A palletizing robot stands and slews on this piece. Datum is the floor and the vertical slewing axis. Eight M24 anchors lie on a circle of 800 mm, in pairs 15° apart about the diagonals. The slewing reducer sits at 195 mm height, with a 390 mm pilot and sixteen M16 threads facing down on a circle of 340 mm; a 100 mm cable sleeve passes its middle. Eight cables and hoses come from a 756 × 184 mm connector plate, upright 736 mm behind the axis and centred 112 mm up. A 55 mm stop pin, 375 mm behind the axis, pivots 55 mm up and leans 17° to either side; it may load its support with 18 kN m. Slewing torque peaks at 11.1 kN m, and the static overturning moment is about 14 kN m. Apart from the pin, stay below 260 mm and within 1.3 × 0.9 m. Dusty hall; 600 a year.

The shape is a low hollow plate, a ring under the reducer and a box behind for the plugs. Ductile iron, sand-cast with cores, gives all three in one piece, and 600 a year justify the patterns.

The anchors see little: 4 × 14 / (8 × 0.8) = 8.8 kN at most from overturning. Their bosses stand 4 mm below the rest, so only eight pads touch the floor and need milling. Four 14 mm ribs run from the ring toward the anchor pairs.

The M16 screws go in from below, through 26 mm of iron under the reducer's seat. A tunnel 300 mm wide and 86 mm high leads the cables from the box to the sleeve.

A post of 330 × 94 mm bridges that tunnel and rises to 150 mm. Its V-shaped pocket gives the stop pin 17° each way and then backs it; the pocket is open below, so dirt falls through. The box has an opening on top for work on the plugs.

The model, in CadQuery:

```python
"""Base."""

import math
import cadquery as cq
from cadquery import Vector

STOCK = 3
DRAFT = 1.5
LEAD_IN = 0.8
DRILL_POINT = 140
JIG_POINT = 118
PITCH = {3: 0.5, 4: 0.7, 5: 0.8, 6: 1, 8: 1.25, 10: 1.5, 12: 1.75, 16: 2, 20: 2.5}
CLEARANCE = {3: 3.4, 4: 4.5, 5: 5.5, 6: 6.6, 8: 9, 10: 11, 12: 13.5, 16: 17.5, 20: 22}
ZERO_PIN = 8  # with an axis at zero, a two-pin gauge enters a reamed hole on each side of its joint
BASE_HALF, BASE_TOP, BASE_RELIEF, BASE_RING, BASE_RING_TOP = 385, 85, 4, 552, 201
BOX_HALF, BOX_FRONT, BOX_REAR, BOX_TOP = 400, -490, -750, 228
FLOOR_CIRCLE, FLOOR_SEAT = 800, 45
PANEL, PANEL_Y, PANEL_Z, PANEL_OPENING = (756, 184), -736, 112, (716, 144)
LID, LID_Y, LID_OPENING = (712, 220), -615, (668, 176)
WAIST_SEAT = 195
WAIST_CARRIER = 390
WAIST_CARRIER_CIRCLE = 340
SLEEVE_D = 100
SLEEVE_FOOT = 167
STOP_RADIUS = 375
STOP_PIVOT_Z = 55
STOP_PIVOT = (20, 90)
STOP_PIN_D = 55
STOP_HEEL = 25
STOP_LEAN = 17
STOP_POST = (330, 94)
STOP_POST_TOP = 150
X, Y, Z, ORIGIN = Vector(1, 0, 0), Vector(0, 1, 0), Vector(0, 0, 1), Vector(0, 0, 0)
SIDES = (-1, 1)


def polar(radius, angle):
    return radius * math.cos(math.radians(angle)), radius * math.sin(math.radians(angle))


def bolt_circle(d, count, centre=ORIGIN, start=0.5):
    """Evenly spaced points, the first of them start pitches round from x."""
    return [Vector(centre) + Vector(*polar(d / 2, (k + start) * 360 / count)) for k in range(count)]


def rounded(*corners):
    """A polygon through corners (u, v) or (u, v, radius)."""
    points, ends, edges = [Vector(*c[:2]) for c in corners], [], []
    for k, (corner, p) in enumerate(zip(corners, points)):
        if not any(corner[2:]):
            ends.append((p,))
            continue
        back, on = (points[k - 1] - p).normalized(), (points[(k + 1) % len(points)] - p).normalized()
        half, radius = math.acos(back.dot(on)) / 2, corner[2]
        middle = p + (back + on).normalized() * (radius / math.sin(half) - radius)
        ends.append((p + back * (radius / math.tan(half)), middle, p + on * (radius / math.tan(half))))
    for k, end in enumerate(ends):
        edges.append(cq.Edge.makeLine(ends[k - 1][-1], end[0]))
        if len(end) == 3:
            edges.append(cq.Edge.makeThreePointArc(*end))
    return cq.Wire.assembleEdges(edges)


def belt(*wheels):
    """The outline of a belt laid anticlockwise round circles (u, v, radius); a negative radius is a hollow."""
    runs, edges = [], []
    for (u, v, r), (u2, v2, r2) in zip(wheels, wheels[1:] + wheels[:1]):
        heading = math.atan2(v2 - v, u2 - u) - math.asin((r2 - r) / math.hypot(u2 - u, v2 - v))
        out = Vector(math.sin(heading), -math.cos(heading))
        runs.append((Vector(u, v) + out * r, Vector(u2, v2) + out * r2))
    for (a, b), (c, _) in zip(runs, runs[1:] + runs[:1]):
        edges += [cq.Edge.makeLine(a, b), cq.Edge.makeTangentArc(b, b - a, c)]
    return cq.Wire.assembleEdges(edges)


def oblong(width, height, radius, u=0, v=0):
    return rounded(*[(u + a * width / 2, v + b * height / 2, radius) for a, b in ((1, -1), (1, 1), (-1, 1), (-1, -1))])


def drawn(outline, plane, level=0):
    """An outline laid on a plane at a level, ready to extrude or revolve."""
    wp = cq.Workplane(plane).workplane(offset=level)
    return wp.newObject([outline.moved(cq.Location(wp.plane))]).toPending()


def slab(outline, plane, low, high, edge=0):
    """An outline extruded between two levels, with both rims rounded."""
    body = drawn(outline, plane, low).extrude(high - low)
    if edge:
        body = body.faces(cq.selectors.ParallelDirSelector(body.plane.zDir)).edges().fillet(edge)
    return body


def pad(outline, root, top, edge=0, draft=DRAFT):
    """An outline extruded with draft from its root, with the top rim rounded."""
    body = drawn(outline, "XY", root).extrude(top - root, taper=draft)
    if edge:
        body = body.faces(">Z" if top > root else "<Z").edges().fillet(edge)
    return body


def spun(profile, at=ORIGIN, way=Z):
    """A profile of (radius, height) or (radius, height, fillet) revolved about a line."""
    body = drawn(rounded(*profile), "XZ").revolve(360, (0, 0, 0), (0, 1, 0))
    plane = cq.Plane(Vector(at), X if abs(way.x) < 0.5 else Y, way)
    return cq.Workplane(obj=body.val().moved(cq.Location(plane)))


def boss(at, way, d, height, edge=4, draft=DRAFT):
    """A drafted round boss that rises from a point, d across at its top."""
    return spun([(0, 0), (d / 2 + height * math.tan(math.radians(draft)), 0), (d / 2, height, edge), (0, height)], at, way)


def bar(at, way, d, length):
    return cq.Workplane(obj=cq.Solid.makeCylinder(d / 2, length, Vector(at), way))


def recess(way, at, d, depth):
    return [spun([(0, 0), (d / 2, 0), (d / 2, -depth), (0, -depth)], p, way) for p in at]


def facing(way, at, d, stock=STOCK + 1):
    return recess(way, [Vector(p) + way * stock for p in at], d, stock)


def seat(way, at, d, depth):
    """A bore that fits, with a lead-in."""
    r = d / 2
    return [spun([(0, 0.5), (r + LEAD_IN + 0.5, 0.5), (r, -LEAD_IN), (r, -depth), (0, -depth)], p, way) for p in at]


def drilled(way, at, d, depth, point=DRILL_POINT, step=()):
    """A drilled hole; a step (size, depth) widens its mouth."""
    r = d / 2
    mouth = [(0, 1), (step[0] / 2, 1), (step[0] / 2, -step[1]), (r, -step[1])] if step else [(0, 1), (r, 1)]
    tip = -depth - r / math.tan(math.radians(point / 2))
    return [spun([*mouth, (r, -depth), (0, tip)], p, way) for p in at]


def reamed(way, at, d, depth, run_out=2, point=DRILL_POINT):
    return drilled(way, at, d - 0.25, depth + run_out, point, (d, depth))


def tapped(way, at, size, depth, pitch=0):
    pitch = pitch or PITCH[size]
    return drilled(way, at, size - pitch, depth + 2 * pitch, DRILL_POINT, (size, depth))


def zero_hole(*at, way=Y):
    return reamed(way, [at], ZERO_PIN, 8, 0.2, JIG_POINT)


def land(way, at, size, depth=STOCK + 1, radius=12):
    """The oblong seat of a cover, round an opening; its first size lies along x."""
    return [slab(oblong(*size, radius), cq.Plane(Vector(at), X, way), 0, depth)]


FLOOR_BOLTS = [polar(FLOOR_CIRCLE / 2, 45 + 90 * k + 7.5 * s) for k in range(4) for s in SIDES]
PANEL_SCREWS = [(x, s * 82) for x in (-330, -110, 110, 330) for s in SIDES]
LID_SCREWS = [(x, s * 99) for x in (-334, 0, 334) for s in SIDES]
HARNESS_X = -100
HARNESS_Y = -440
BASE_EARTH = Vector(280, -620, 16)
TUNNEL_HALF, TUNNEL_FLOOR, TUNNEL_ROOF, TUNNEL_TOP = 150, 22, 108, 126
WAIST_DRAIN, DRAIN_PORT = Vector(63, 0, SLEEVE_FOOT), Vector(BOX_HALF - 16, -560, 40)  # a hose leads the oil from under the reducer to a plug in the box's side
PIVOT_MOUTH = Vector(0, -STOP_RADIUS - STOP_POST[1] / 2, STOP_PIVOT_Z)
PIVOT_KEEPER = PIVOT_MOUTH + Z * STOP_PIVOT[0]  # a washer keeps the stop's pivot in its blind hole; both are reached through the connector box
FRONT_PAD_Y, FRONT_PAD_TOP = 345, 100


def base_outline(inset=0):
    half = BASE_HALF - inset
    return rounded((half, -520 + 2.5 * inset, 20), (half, 330 - inset, 150 - inset), (0, 425 - inset, 600), (-half, 330 - inset, 150 - inset), (-half, -520 + 2.5 * inset, 20))


def stop_pocket():
    """The V in which the stop pin leans to either side; dirt falls through it."""
    slope, half = math.tan(math.radians(STOP_LEAN)), STOP_PIN_D / 2 / math.cos(math.radians(STOP_LEAN))
    heel, top = half + STOP_HEEL * slope, STOP_POST_TOP + 10
    side = [(heel, TUNNEL_FLOOR - 1), (heel, STOP_PIVOT_Z + STOP_HEEL), (half + (top - STOP_PIVOT_Z) * slope, top)]
    outline = rounded(*side, *[(-u, v) for u, v in side[::-1]])
    return slab(outline, "XZ", STOP_RADIUS - STOP_PIN_D / 2 - 1, STOP_RADIUS + STOP_PIN_D / 2 + 1)


def base_casting():
    wall, rim = 16, BASE_RING / 2
    bolt_pairs = list(zip(FLOOR_BOLTS[::2], FLOOR_BOLTS[1::2]))
    base = pad(base_outline(), BASE_RELIEF, BASE_TOP - 8, 20, 4)
    base = base.union(spun([(0, 60), (356, 60), (356, 76), (rim, 134, 50), (rim - 3, BASE_RING_TOP, 8), (0, BASE_RING_TOP)]))
    for pair in bolt_pairs:
        base = base.union(pad(belt(*[(*p, 43) for p in pair]), 50, BASE_TOP, 6, 5))
    base = (
        base
        .union(pad(oblong(2 * TUNNEL_HALF + 70, 300, 40, 0, -370), 60, TUNNEL_TOP, 24, 12))  # cable tunnel
        .union(pad(oblong(100, 110, 18, 0, FRONT_PAD_Y), 60, FRONT_PAD_TOP, 6, 10))
        .union(slab(rounded((rim - 12, 80), (FRONT_PAD_Y, 80), (FRONT_PAD_Y, FRONT_PAD_TOP - 2), (rim - 12, 156)), "YZ", -40, 40, 4))  # ramp from the pad to the ring
        .union(boss((105, FRONT_PAD_Y, 70), Z, 30, 20, 3, 12))
        .union(boss((rim + 46, 0, 84), Z, 22, 26, 3, 12))
        .union(slab(oblong(110, 50, 6, 0, 33), "XZ", -411, -392))  # a pad to stand on in the mill
        .union(slab(rounded((BOX_HALF, BASE_RELIEF), (BOX_HALF - 4, BOX_TOP - 2, 32), (4 - BOX_HALF, BOX_TOP - 2, 32), (-BOX_HALF, BASE_RELIEF)), "XZ", -BOX_FRONT, -BOX_REAR, 5))
        .union(pad(oblong(*LID, 14, 0, LID_Y), BOX_TOP - 10, BOX_TOP + STOCK))
    )
    for s in SIDES:  # lifting lugs
        base = (
            base
            .union(slab(belt((-500, 70, 10), (-385, 70, 10), (-450, 205, 36), (-500, 205, 10)), "YZ", s * 352 - 13, s * 352 + 13, 5))
            .cut(bar((s * 352 - 20, -450, 205), X, 34, 40))
            .cut(bar((s * 352, -450, 238), Z, 60, 10))  # a flat to stand on in the mill
        )

    # The hollow underside, with bosses round the floor bolts and four ribs
    hollow = pad(base_outline(22), 0, BASE_TOP - 8 - wall, 8, 4)
    hollow = hollow.union(spun([(0, 50), (332, 50), (332, 68), (rim - 20, 122, 50), (rim - 24, SLEEVE_FOOT, 20), (0, SLEEVE_FOOT)]))
    for pair in bolt_pairs:
        hollow = hollow.cut(slab(belt(*[(*p, 47) for p in pair]), "XY", -1, 90))
    rib = slab(rounded((250, 25, 30), (485, 25), (485, SLEEVE_FOOT + 8), (195, SLEEVE_FOOT + 8)), "XZ", -7, 7)
    for k in range(4):
        hollow = hollow.cut(rib.rotate((0, 0, 0), (0, 0, 1), 45 + 90 * k))
    base = base.cut(hollow)

    for p in FLOOR_BOLTS:
        base = base.union(boss((*p, 20), -Z, 70, 20 + STOCK, 2))
    for p in FLOOR_BOLTS:
        base = base.cut(spun([(0, -5), (12, -5), (12, FLOOR_SEAT + STOCK), (27, FLOOR_SEAT + STOCK), (29, 100), (0, 100)], (*p, 0)))
    base = (
        base
        .cut(spun([(0, 90), (SLEEVE_D / 2 - STOCK, 90), (SLEEVE_D / 2 - STOCK, WAIST_SEAT + STOCK), (WAIST_CARRIER / 2 - STOCK, WAIST_SEAT + STOCK), (WAIST_CARRIER / 2 - STOCK, 260), (0, 260)]))
        .cut(slab(oblong(2 * (BOX_HALF - wall), 190, 22, 0, 111), "XZ", wall - BOX_FRONT, -PANEL_Y - 18, 8))
        .cut(slab(rounded((-520, TUNNEL_FLOOR), (-220, TUNNEL_FLOOR), (-220, TUNNEL_ROOF), (-520, TUNNEL_ROOF)), "YZ", -TUNNEL_HALF, TUNNEL_HALF))
    )

    # The stop post: a beam across the tunnel, and under it a stub for the pivot
    return (
        base
        .union(slab(oblong(*STOP_POST, 14, 0, -STOP_RADIUS), "XY", TUNNEL_ROOF + 4, STOP_POST_TOP, 5))
        .union(pad(oblong(124, STOP_POST[1], 10, 0, -STOP_RADIUS), TUNNEL_ROOF + 4, TUNNEL_FLOOR, 5, 0))
        .union(boss(PIVOT_MOUTH + Y * (STOP_POST[1] - 2), Y, 2 * STOP_PIVOT[0], 14))
        .cut(stop_pocket())
        .cut(slab(oblong(*PANEL_OPENING, 20, 0, PANEL_Z), "XZ", 700, 760))
        .cut(slab(oblong(PANEL[0] + 7, PANEL[1] + 7, 27, 0, PANEL_Z), "XZ", STOCK - PANEL_Y, 760))
        .cut(slab(oblong(*LID_OPENING, 20, 0, LID_Y), "XY", 190, 240))
    )


BASE_CUTS = [
    facing(-Z, [(*p, 0) for p in FLOOR_BOLTS], 76),
    recess(-Z, [(*p, 0) for p in FLOOR_BOLTS], 30, FLOOR_SEAT + STOCK + 1),
    recess(Z, [(*p, FLOOR_SEAT + STOCK + 1) for p in FLOOR_BOLTS], 50, STOCK + 1),
    seat(Z, [(0, 0, BASE_RING_TOP)], WAIST_CARRIER, BASE_RING_TOP - WAIST_SEAT),
    seat(Z, [(0, 0, WAIST_SEAT)], SLEEVE_D, 30),
    drilled(Z, bolt_circle(WAIST_CARRIER_CIRCLE, 16, (0, 0, WAIST_SEAT)), CLEARANCE[16], 30),
    recess(-Z, bolt_circle(WAIST_CARRIER_CIRCLE, 16, (0, 0, SLEEVE_FOOT - 1)), 28, 3),
    land(Z, (0, LID_Y, BOX_TOP), (LID[0] + 4, LID[1] + 4)),
    tapped(Z, [(x, LID_Y + y, BOX_TOP) for x, y in LID_SCREWS], 6, 12),
    land(-Y, (0, PANEL_Y, PANEL_Z), (PANEL[0] + 4, PANEL[1] + 4), radius=26),
    tapped(-Y, [(x, PANEL_Y, PANEL_Z + z) for x, z in PANEL_SCREWS], 6, 12),
]
BASE_HOLES = [
    drilled(Z, [(HARNESS_X, HARNESS_Y, TUNNEL_TOP)], CLEARANCE[8], 20), tapped(Z, [BASE_EARTH], 4, 14),
    reamed(-Y, [PIVOT_MOUTH], STOP_PIVOT[0], STOP_PIVOT[1] + 0.5, 0.2, JIG_POINT), tapped(-Y, [PIVOT_KEEPER], 8, 22),
    tapped(-Z, [WAIST_DRAIN], 10, 10, 1), drilled(-Z, [WAIST_DRAIN], 8, 32, JIG_POINT), tapped(X, [DRAIN_PORT + X * 16], 10, 19, 1),
    tapped(Z, [(s * 20, FRONT_PAD_Y + 25, FRONT_PAD_TOP) for s in SIDES], 6, 12), zero_hole(BASE_RING / 2 - 2, 0, 180, way=X),
]
blank = base_casting()
cuts = cq.Workplane("XY").newObject([tool.val() for tools in BASE_CUTS + BASE_HOLES for tool in tools])

result = blank.cut(cuts, clean=False)
```
